- Cover for the charging end of a warehouse robot; it also carries the controls there.
- Datum: robot centre on the floor; y toward this end, z up.
- Posts: M4 screws along y at x = ±190, z = 240, seats at y = 411. The skin stands about 8.5 mm off them; a bevelled ABS block, 14 mm in diameter, is glued behind each 8 mm hole and takes the screw's head on a 3 mm web.
- Shell: laps over the top and sides of this part with a 0.8 mm gap. Its lower edge over this end, the brow, is at z = 236.
- Bumper: four screws with 6 mm sleeves at z = 41, near (±334, 275) and (±78, 437).
- Charging strips: two, 84 × 15, at z = 71 and 93, faces at y = 428.5; a dock must reach them.
- Battery door: 360 wide, from z = 112 upward.
- Controls: a 22 mm stop button whose 40 mm head stands 28 high, two 16 mm buttons, a 20 mm switch. Passing racks must not catch the stop.
- Robot's number: a field 8 mm deep on the corner opposite the stop button.
- Lamps: a lens about 156 × 40 behind each upper corner, z = 212.
- A steel rim behind it has corners R205 about (±134, 229).
- 1,000 a year, indoors.

This is a large curved skin with several recesses and light loads. Vacuum-formed ABS, 3 mm thick, needs only a male tool, which suits 1,000 a year better than an injection mould of this size.

Forming asks that everything leaves the tool along y. The recess ends lean at least 4° to that direction, and the part stops at y = 252, where the side wall still leans about 6°.

- The control recess is about 35 mm deep at the stop button. The stop button's head ends some 6 mm inside the skin, where a hand reaches it and a rack leg does not.
- The program draws the sheet 3 mm thick throughout, but it thins as it is drawn into this recess: about 10,400 mm² of opening becomes 19,000 mm² of wall, so 3 mm comes down to about 1.6 mm on average, and less on the floor, which takes the push on the stop. A 3 mm ABS plate, 118 × 54 mm, is therefore glued behind that floor before its holes are drilled. The nuts of the stop and the two buttons bear on this plate, so the assembly's designer is asked to set them 3 mm further in. The blocks at the posts are pieces of their own, which this model leaves out.
- The charging pocket is about 11 mm deep, with a 98 × 40 mm window round the strips.
- The door opening has a 0.8 mm gap and is open at the top.

Windows are routed and holes drilled after forming. The bumper holes are 7 mm, so the sleeves pass through and the plastic is not clamped by the screws.

CAD program (build123d, mm):

```python
"""Rear fascia. It lies on +y, which the functions call the front end; they also shape the robot's front fascia, which alone has the laser slot."""

import math
from functools import cache
from build123d import *

def sin(angle):
    return math.sin(math.radians(angle))


def cos(angle):
    return math.cos(math.radians(angle))


def tan(angle):
    return math.tan(math.radians(angle))


def polar(radius, angle):
    return radius * cos(angle), radius * sin(angle)


SIDES = (1, -1)  # right, left; also front, rear
UP = (Align.CENTER, Align.CENTER, Align.MIN)
CORNER_X, CORNER_Y, CORNER_R, END_R = 134, 229, 212, 2300
END_ANGLE = math.degrees(math.asin(CORNER_X / (END_R - CORNER_R)))
NOSE_Y = CORNER_Y + END_R - (END_R - CORNER_R) * cos(END_ANGLE)
HEM_Z = 50
BROW_Z = 236
DRAFT, SKIN = 2, 3
LIP_R = 6
FLOOR_R = 3.5
BLOCK_WEB = 3
FASCIA_INSET, FASCIA_Y, FASCIA_Z0, FASCIA_Z1 = 3.8, 252, 24, 247
FASCIA_SCREW_X, FASCIA_SCREW_Z, FASCIA_HOLE, POST_FACE_Y = 190, 240, 8, 411  # behind the brow
FASCIA_BLOCK = (14, 8.3, 16.5)
PANEL_ANGLE, PANEL_FLOOR, PANEL_Z, PANEL_HEIGHT, PANEL_SPAN = 60, 170, 151, 62, (-30, 96)
STOP_AT, BUTTONS_AT = -6, (39, 78)  # along the panel
BACKING, BACKING_INSET = 3, 4  # plate behind the panel's floor, where the sheet is drawn thin: its thickness, and how far it stays inside the floor's outline
STOP_HOLE, BUTTON_HOLE, SWITCH_HOLE = 22.5, 16.5, 20.5  # IEC 60947-5-1 22 mm, 16 mm and 20 mm panel holes
NUMBER_DEPTH, NUMBER_SPAN = 8, (-26, 86)
PORT_ANGLE, PORT_FLOOR, PORT_Z, PORT_HEIGHT, PORT_SPAN = 56, 196, 88, 32, (-15, 17)
LAMP_OUTLINE = [(185, 228, 3.5), (289, 228, 24), (309, 202, 3.5), (272, 198, 60), (203, 195, 26)]  # x, z, corner radius
LAMP_ANGLE = 53
SLOT_BROW = [(163, 234, 20), (178, 225, 20), (198, 225, 20), (214, BROW_Z, 20)]  # the laser slot's upper edge dips under the fascia's screws
SLOT_HALF, SLOT_LEDGE, SLOT_R, SLOT_DEPTH, SLOT_DRAFT, SLOT_FLANK = 352, 196, 16, 11, 3, 25  # at the nose; the ends lean by the flank
SLOT_WINDOW, SLOT_Z = (312, 26), 215
FRONT_LAMP_OUTLINE = [(218, 228, 3.5), (281, 225, 14), (291, 208, 3.5), (221, 204, 8)]
DOOR_HALF = 180
DOOR_Z0 = 112
SEAM = 0.8
POCKET_SIZE, POCKET_FLOOR_Y, CONTACT_Z = (102, 43), 429, 82
BUMPER_SCREW_Z, BUMPER_SCREW_ANGLE, BUMPER_SCREW_X = 41, 13, 78
BUMPER_SLEEVE_D = 6


def disc(d, z0, z1, mode=Mode.ADD):
    with Locations((0, 0, z0)):
        Cylinder(d / 2, z1 - z0, align=UP, mode=mode)


def rounded(corners):
    """A face through (u, v, corner radius) corners."""
    face = Face(Wire.make_polygon([corner[:2] for corner in corners]))
    for u, v, radius in corners:
        if radius:
            face = face.fillet_2d(radius, [face.vertices().sort_by_distance((u, v, 0))[0]])
    return face


def plan(inset, back=0):
    """The plan outline, so far inside the shell's hem, with its corners set so far back from the lamps."""
    centre_x, centre_y = CORNER_X - back * cos(LAMP_ANGLE), CORNER_Y - back * sin(LAMP_ANGLE)
    last, edges = math.degrees(math.acos(centre_x / (END_R - CORNER_R))), []
    nose = centre_y + END_R - (END_R - CORNER_R) * sin(last)

    def corner(angle, sx, sy):
        x, y = polar(CORNER_R - inset, angle)
        return sx * (centre_x + x), sy * (centre_y + y)

    for s in SIDES:
        edges += [Edge.make_line(corner(0, s, -s), corner(0, s, s)),
                  Edge.make_three_point_arc(corner(0, s, s), corner(45, s, s), corner(last, s, s)),
                  Edge.make_three_point_arc(corner(last, s, s), (0, s * (nose - inset)), corner(last, -s, s)),
                  Edge.make_three_point_arc(corner(last, -s, s), corner(45, -s, s), corner(0, -s, s))]
    return Wire(edges)


def lean(z):
    return (z - HEM_Z) * tan(DRAFT)


def banded(*levels, back=0):
    """A solid through plan outlines, each given as (inset, z)."""
    return Solid.make_loft([Pos(0, 0, z) * plan(inset, back) for inset, z in levels], ruled=True)


@cache
def walls(inset, z0, z1, back=0):
    return banded((inset + lean(z0), z0), (inset + lean(z1), z1), back=back)


def corner_plane(angle, reach, z, side=1):
    """Square to a front corner, so far out from its centre: x runs toward the flank on the right corner, y down."""
    x, y = polar(reach, angle)
    return Plane((side * (CORNER_X + x), CORNER_Y + y, z), x_dir=(sin(angle), -side * cos(angle), 0), z_dir=(side * cos(angle), sin(angle), 0))


def end_plane(y, z, x=0):
    return Plane((x, y, z), x_dir=(1, 0, 0), z_dir=(0, 1, 0))


def recess(floor, span, height, corner, wall, drafts=(5, 5), above=None):
    """A drawn recess that opens from the plane `floor`, or from the body `above` it. Its two ends lean by `drafts`, so that it leaves the tool along y."""
    sections = []
    for rise in (-wall, 45):
        u0, u1 = (end + way * (rise * tan(draft) + wall / cos(draft)) for end, way, draft in zip(span, (-1, 1), drafts))
        v = height / 2 + rise * tan(5) + wall
        sections.append((floor.offset(rise) * rounded([(u, s * v, corner + wall) for u, s in ((u0, -1), (u1, -1), (u1, 1), (u0, 1))])).outer_wire())
    hollow = Solid.make_loft(sections, ruled=True)
    if above:
        hollow = hollow.cut(above).solid()
    return hollow.fillet(FLOOR_R + wall, min(hollow.faces(), key=lambda face: face.normal_at().dot(floor.z_dir)).edges())


def corner_recess(angle, reach, z, span, height, corner, wall, flank=20, above=None):
    return recess(corner_plane(angle, reach, z), span, height, corner, wall, (94 - angle, flank), above)


def laser_slot(wall):
    """Runs right across the front, so that both lamps stand back on its ledge."""
    sections = []
    for back in (-5, 135):
        end = SLOT_HALF - back * tan(SLOT_FLANK)
        half = [*SLOT_BROW, (end, BROW_Z, SLOT_R), (end, SLOT_LEDGE, SLOT_R)]
        outline = rounded(half + [(-x, z, r) for x, z, r in half[::-1]]).outer_wire()
        sections.append(Plane.XZ.offset(back - NOSE_Y) * outline.offset_2d(wall - back * tan(SLOT_DRAFT)))
    core = Solid.make_loft(sections, ruled=True)
    floor = walls(FASCIA_INSET + wall, HEM_Z, FASCIA_Z1, SLOT_DEPTH)
    hollow = core.cut(floor).solid()
    return hollow.fillet(FLOOR_R + wall, [e for e in hollow.edges() if max(side.distance_to(e @ 0.5) for side in (floor, core.shell())) < 0.05])


@cache
def fascia_body(rear, wall, past=0):
    """A fascia as a full body at the front end: its outside at wall 0, its forming tool at wall SKIN."""
    skin = walls(FASCIA_INSET + wall, FASCIA_Z0 - 1, FASCIA_Z1 + 1).shell()
    hollows = [corner_recess(PANEL_ANGLE, PANEL_FLOOR, PANEL_Z, PANEL_SPAN, PANEL_HEIGHT, 9, wall),
               corner_recess(PANEL_ANGLE, PANEL_FLOOR, PANEL_Z, NUMBER_SPAN, PANEL_HEIGHT, 7, wall, 40, walls(FASCIA_INSET + NUMBER_DEPTH + wall, HEM_Z, BROW_Z)).mirror(Plane.YZ)]
    if rear:
        hollows += [corner_recess(PORT_ANGLE, PORT_FLOOR, PORT_Z, PORT_SPAN, PORT_HEIGHT, 6, wall).mirror(Plane.YZ),
                    recess(end_plane(POCKET_FLOOR_Y, CONTACT_Z), (-POCKET_SIZE[0] / 2, POCKET_SIZE[0] / 2), POCKET_SIZE[1], 6, wall)]
    else:
        hollows.append(laser_slot(wall))
    with BuildPart() as body:
        add(walls(FASCIA_INSET + wall, FASCIA_Z0 - past, FASCIA_Z1 + past))
        split(bisect_by=end_plane(FASCIA_Y - past, 0))
        for hollow in hollows:
            add(hollow, mode=Mode.SUBTRACT)
            fillet([e for e in body.edges(Select.NEW) if skin.distance_to(e @ 0.5) < 0.05], LIP_R - wall)
    return body.part


def fascia_windows(rear):
    """What the router cuts out along y, as faces in (x, z)."""
    windows = [rounded([(side * x, z, r) for x, z, r in (LAMP_OUTLINE if rear else FRONT_LAMP_OUTLINE)]) for side in SIDES]
    if rear:
        windows.append(rounded([(x, z, 4) for x, z in box_corners(POCKET_SIZE[0] - 4, POCKET_SIZE[1] - 3, CONTACT_Z)]))
        windows.append(rounded([(x, z, 4) for x, z in box_corners(2 * (DOOR_HALF + SEAM), 160, DOOR_Z0 - SEAM + 80)]))
    else:
        windows.append(rounded([(x, z, 5) for x, z in box_corners(*SLOT_WINDOW, SLOT_Z)]))
    return windows


def box_corners(width, height, z):
    return [(sx * width / 2, z + sz * height / 2) for sx, sz in ((-1, -1), (1, -1), (1, 1), (-1, 1))]


def bumper_screws(inset):
    """Places on the front end, so far inside the hem, that look outward."""
    swing = math.degrees(math.asin(BUMPER_SCREW_X / END_R))
    places = [corner_plane(BUMPER_SCREW_ANGLE, CORNER_R - inset, BUMPER_SCREW_Z, side).location for side in SIDES]
    return places + [Pos(0, NOSE_Y - END_R) * Rot(0, 0, side * swing) * end_plane(END_R - inset, BUMPER_SCREW_Z).location for side in SIDES]


def panel_place(along):
    return corner_plane(PANEL_ANGLE, PANEL_FLOOR, PANEL_Z).location * Pos(along, 0)


PORT_PLACE = corner_plane(PORT_ANGLE, PORT_FLOOR, PORT_Z, -1).location
FASCIA_SCREWS = [end_plane(POST_FACE_Y + BLOCK_WEB, FASCIA_SCREW_Z, side * FASCIA_SCREW_X).location for side in SIDES]


def fascia_holes(rear):
    """Each drilled hole: its place on the outside and its diameter."""
    holes = [(panel_place(STOP_AT), STOP_HOLE), *((panel_place(u), BUTTON_HOLE) for u in BUTTONS_AT)]
    holes += [(place, BUMPER_SLEEVE_D + 1) for place in bumper_screws(FASCIA_INSET + lean(BUMPER_SCREW_Z))]
    holes += [(place * Pos(0, 0, FASCIA_BLOCK[1] + 2), FASCIA_HOLE) for place in FASCIA_SCREWS]
    return holes + [(PORT_PLACE, SWITCH_HOLE)] * rear


rear = True

with BuildPart() as panel:
    add(fascia_body(rear, 0))
    add(fascia_body(rear, SKIN, 10), mode=Mode.SUBTRACT)
    with BuildSketch(corner_plane(PANEL_ANGLE, PANEL_FLOOR - SKIN, PANEL_Z)), Locations((sum(PANEL_SPAN) / 2, 0)):
        RectangleRounded(PANEL_SPAN[1] - PANEL_SPAN[0] - 2 * BACKING_INSET, PANEL_HEIGHT - 2 * BACKING_INSET, 5)
    extrude(amount=-BACKING)  # glued on before the holes are drilled
    for window in fascia_windows(rear):
        extrude(Plane.XZ.offset(-FASCIA_Y - 60) * window, 150, dir=(0, 1, 0), mode=Mode.SUBTRACT)
    for place, d in fascia_holes(rear):
        with Locations(place):
            disc(d, -3 * SKIN, 1, Mode.SUBTRACT)

result = panel.part
```
